An electronics box of about 15 kg stands on two supports along a 100 mm square frame tube. Design the support. It is welded to the tube's top face, which has a flat 76 mm wide. The box's floor, 2 mm aluminium, lies 60 mm above that face, because cables pass underneath. At each support the box has two 9 mm holes, 36 mm apart across the tube, for M8 x 20 bolts put in from inside the box. Lock nuts for them are 13 mm across flats and 9.2 mm high, and a spanner must reach them. Bumps double the weight. Mud and water shouldn't collect. The yearly need is 20.

A short piece of square tube gives both faces at once: one to weld down and one to bolt to. It is sawn from 60 x 60 x 5 S235, drilled, welded and painted, and the tube's own size sets the 60 mm height.

It lies across the frame tube and is 70 mm long, inside the 76 mm flat, so both ends can be welded on level metal. Two 9 mm holes, 36 mm apart, go through the upper wall only. The nuts sit inside, where 50 mm of height leaves room for a spanner from either open end. Water runs out the same way.

The bolt passes 2 mm of box and 5 mm of wall, so 13 mm is left for the 9.2 mm nut. Each support carries about 150 N at double weight. The wall is chosen for welding and drilling, since the load is trifling.

CAD program (CadQuery, mm):

```python
"""Box foot. y is up and z runs across the frame tube; the origin is the foot's middle, 30 mm above the frame tube's top face."""

import cadquery as cq

CLEAR = {3: 3.4, 4: 4.5, 5: 5.5, 6: 6.6, 8: 9, 10: 11, 12: 13.5, 16: 17.5}
TUBE_WALL = 6
PLATE = 10
MAIN_BOTTOM = 685
TRACK_BAR_TOP = MAIN_BOTTOM - PLATE
MOTOR_BOX = (885, 230, 122)
MOTOR_BOX_AT = (732, 1346, 850)


def tube(width, height, length, wall=TUBE_WALL):
    """Square or rectangular tube along z, about the origin."""
    bore = (
        cq.Workplane("XY")
        .box(width - 2 * wall, height - 2 * wall, length)
        .edges("|Z")
        .fillet(wall)
    )
    return cq.Workplane("XY").box(width, height, length).edges("|Z").fillet(2 * wall).cut(bore)


BOX_FOOT, BOX_FOOT_LENGTH, BOX_FOOT_WALL = MOTOR_BOX_AT[2] - MOTOR_BOX[1] / 2 - TRACK_BAR_TOP, 70, 5

holes = (
    cq.Workplane("XZ")
    .workplane(offset=-BOX_FOOT)
    .pushPoints([(0, j * 18) for j in (-1, 1)])
    .circle(CLEAR[8] / 2)
    .extrude(BOX_FOOT)
)

result = tube(BOX_FOOT, BOX_FOOT, BOX_FOOT_LENGTH, BOX_FOOT_WALL).cut(holes)
```
